- Sixteen delicate signal pairs, or eight with fillers, pass through a place where their common braid is squeezed from outside. The part must keep that squeeze off them.
- It lies between the taped bundle, 6.9 mm across, and the braid, which is 0.25 mm thick.
- From its rear end, x 0: a ring covers the braid from x 0 to 5 and is crimped to a 7.8 mm bore over its middle 2.6 mm. Springy conductive tape presses on the braid from x 5.3 to 8.3.
- Just behind its rear end, the braid, still spread to the size it has over the part, must fit an 8.1 mm bore.
- It is pushed in under the braid by hand, past the pairs' thin foil.
- Yearly need: 150,000. Temperature: 0 to 70 °C.

A plain tube does this job: it carries the squeeze as hoop compression and leaves the bundle free. Hard-drawn C260 brass is stiff enough to back the crimp and takes the same tin as the braid.

The tube is 7.5 mm across with a 0.3 mm wall. Its bore is then 6.9 mm, the size of the bundle, and the braid over it measures 8.0 mm, which passes the 8.1 mm bore.

At 8.5 mm long it lies under both the crimped ring and the tape, and runs 0.2 mm past the tape. Both contacts therefore press on something solid. After sawing, the tube is tumbled, because a burr at either end could cut a pair's foil as it is pushed in.

The model, in FreeCAD:

```python
"""Crimp support. Lies under the braid and bears the crimp, so that eight pairs are held as firmly as sixteen and none is crushed."""

import FreeCAD as App
import Part
from FreeCAD import Vector

SUPPORT_L = 8.5
SUPPORT_D = 7.5
SUPPORT_WALL = 0.3
bore = SUPPORT_D - 2 * SUPPORT_WALL
outside = SUPPORT_D
length = SUPPORT_L

origin = Vector(0, 0, 0)
axis = Vector(1, 0, 0)
tube = Part.makeCylinder(outside / 2, length, origin, axis).cut(
    Part.makeCylinder(bore / 2, length, origin, axis)
)

result = tube.Solids[0]
Part.show(result)
```
